- Carries the motor and thrust bearing of a torch lifter's screw. It rests on the lifter's top plate by weight and rises up to 5 mm when the torch touches the work.
- Datum: the screw's axis and the top plate's surface.
- Guide rods: 8 mm, 24 either side of the axis, ending 15 above the surface under 10 mm washers.
- Bearing: 12 x 21 x 5, lower face level with the surface.
- Gear motor above: 36 across, pilot 22 x 2, four M3 threads on a 28 circle.
- Top plate: under each of these threads a pocket 10.5 across and 3 deep, for a screw's head and washer.
- A switch below is worked by an adjustable M3 screw at 11.5 left, 20.5 back.
- Keep clear: a socket 16.2 across at 27 right, 15 forward; a cable grommet 9 across at 26.5 right, 17 back.
- Screw thrust: 320 N at most, either way.
- 300 a year.

The rods end 15 mm up and the head must float 5 mm, which leaves 10 mm of thickness. I laser-cut the outline from 10 mm aluminium plate, then machine the bearing's seat and guide holes in one set-up, so that screw and rods stay parallel.

Through the thickness there is a 5 mm deep seat from below, a 2.7 mm shoulder, and a 2.3 mm recess for the motor's pilot. The seat is 21.01 mm, a slip fit, so the thin bearing isn't squeezed. Upward thrust goes to the shoulder. Downward thrust goes to four 9 mm washers under the motor's screws, each lapping the outer ring by 1 mm.

The body is 37 mm wide, just over the motor. Two ears 13 mm wide reach the rods; the right one passes between socket and grommet. Their holes are 8.1 mm, loose enough to drop back freely. A tapped M3 hole takes the switch's screw. Black anodising finishes it, with the bearing's seat masked: a film 0.01 to 0.02 mm thick would close the bore by as much and use up the slip.

CAD program (CadQuery, mm):

```python
"""Bearing housing. It carries the motor and the screw's bearing, and slides on the ends of the guide rods."""

import cadquery as cq

BOTH = (-1, 1)
CLEAR = {3: 3.4, 4: 4.5, 5: 5.5, 6: 6.6, 8: 8.4}  # clearance holes
LEAD_IN = 0.4


def grid(half_x, half_y, x=0, y=0):
    return [(x + i * half_x, y + j * half_y) for i in BOTH for j in BOTH]


LIFT_BACK = 24
ROD_X = 24
GEAR_BORE = 22.1
GEAR_RECESS = 2.3
GEAR_HOLES = grid(9.9, 9.9)
HEAD_W = 37
HEAD_FRONT = 19
HEAD_T = 10
HEAD_R = 6
HEAD_EAR = 13
HEAD_FILLET = 3
HEAD_GUIDE = 8.1
BEARING_W = 5
BEARING_SHOULDER = 19.2
BEARING_SEAT = 21.01
STRIKER_AT = (-11.5, 20.5)


def bearing_housing_body():
    ears = cq.Workplane("XY").slot2D(2 * ROD_X + HEAD_EAR, HEAD_EAR).extrude(HEAD_T)
    inner_corners = cq.selectors.BoxSelector(
        (-ROD_X + 1, -HEAD_EAR / 2 - 1, 0), (ROD_X - 1, HEAD_EAR / 2 + 1, HEAD_T)
    )
    return (
        cq.Workplane("XY")
        .center(0, (LIFT_BACK - HEAD_FRONT) / 2)
        .rect(HEAD_W, HEAD_FRONT + LIFT_BACK)
        .extrude(HEAD_T)
        .edges("|Z")
        .fillet(HEAD_R)
        .union(ears)
        .edges("|Z")
        .edges(inner_corners)
        .fillet(HEAD_FILLET)
    )


top = cq.Workplane("XY", origin=(0, 0, HEAD_T))
underside = cq.Workplane(cq.Plane(origin=(0, 0, 0), xDir=(1, 0, 0), normal=(0, 0, -1)))

housing = (
    bearing_housing_body()
    .copyWorkplane(top)
    .pushPoints([(0, 0)])
    .cboreHole(BEARING_SHOULDER, GEAR_BORE, GEAR_RECESS)
    .pushPoints(GEAR_HOLES)
    .hole(CLEAR[3])
    .pushPoints([STRIKER_AT])
    .hole(3)
    .copyWorkplane(underside)
    .pushPoints([(0, 0)])
    .cskHole(BEARING_SEAT, BEARING_SEAT + 2 * LEAD_IN, 90, depth=BEARING_W)
    .pushPoints([(i * ROD_X, 0) for i in BOTH])
    .cskHole(HEAD_GUIDE, HEAD_GUIDE + 2 * LEAD_IN, 90)
)

result = housing
```
